An instrument junction box has to be mounted on top of a plough's rear cross beam, a hollow section 300 mm wide, with corners of 25 mm radius, that can't be drilled. The box weighs 16 kg and is 420 by 140 mm at its base, with its long side across the beam's width and centred on it. It has two M12 threads in its underside, 380 mm apart on the long centre line and 24 mm deep. Design the seat between the two. A crew member may step on one end of the box; allow 1 kN. The place is open to the sea, and two are needed a year.

Because the threads are 380 mm apart and the beam only 300 mm wide, the bolts come down outside the beam. A flat plate that overhangs it lets them go in from below, with no hole in the beam.

The plate is 440 by 160 mm, 10 mm larger than the box all round, and overhangs 70 mm each side. Each 13.5 mm hole is 40 mm from the beam's side, which leaves about 30 mm beside an M12 head for a spanner.

The beam's flat top ends 65 mm from each bolt. At 9.5 mm thick, 1 kN at a bolt makes 1000 × 65 / (160 × 9.53² / 6), or 27 MPa there. A 25 mm bolt still gets 15 mm of thread in the box.

Corners are rounded to 20 mm, so they don't cut hoses or hands. The plate is laser-cut from S355, welded to the beam all round where they touch, so that the sea can't get in between, and painted with it.

The part in CadQuery (millimetres):

```python
"""Junction box seat. x runs across the beam's width, y along the beam and z up.

The origin is the centre of one corner's arc, at half the plate's thickness; the seat's middle, over the beam's centre line, is at (200, 60).
"""

import cadquery as cq

SIDES = (-1, 1)  # the two sides of the beam
T10 = 9.53
CLEARANCE = {3: 3.4, 4: 4.5, 6: 6.6, 8: 9, 10: 11, 12: 13.5, 16: 17.5, 20: 22}  # ISO 273 medium holes
JUNCTION_FEET = 380
JUNCTION_SEAT = (440, 160)
CORNER_RADIUS = 20

JUNCTION_FOOT_HOLES = [(way * JUNCTION_FEET / 2, 0) for way in SIDES]

result = (
    cq.Workplane("XY")
    .box(*JUNCTION_SEAT, T10)
    .edges("|Z")
    .fillet(CORNER_RADIUS)
    .faces(">Z")
    .workplane()
    .pushPoints(JUNCTION_FOOT_HOLES)
    .hole(CLEARANCE[12])
    .translate((JUNCTION_SEAT[0] / 2 - CORNER_RADIUS, JUNCTION_SEAT[1] / 2 - CORNER_RADIUS, 0))
)
```
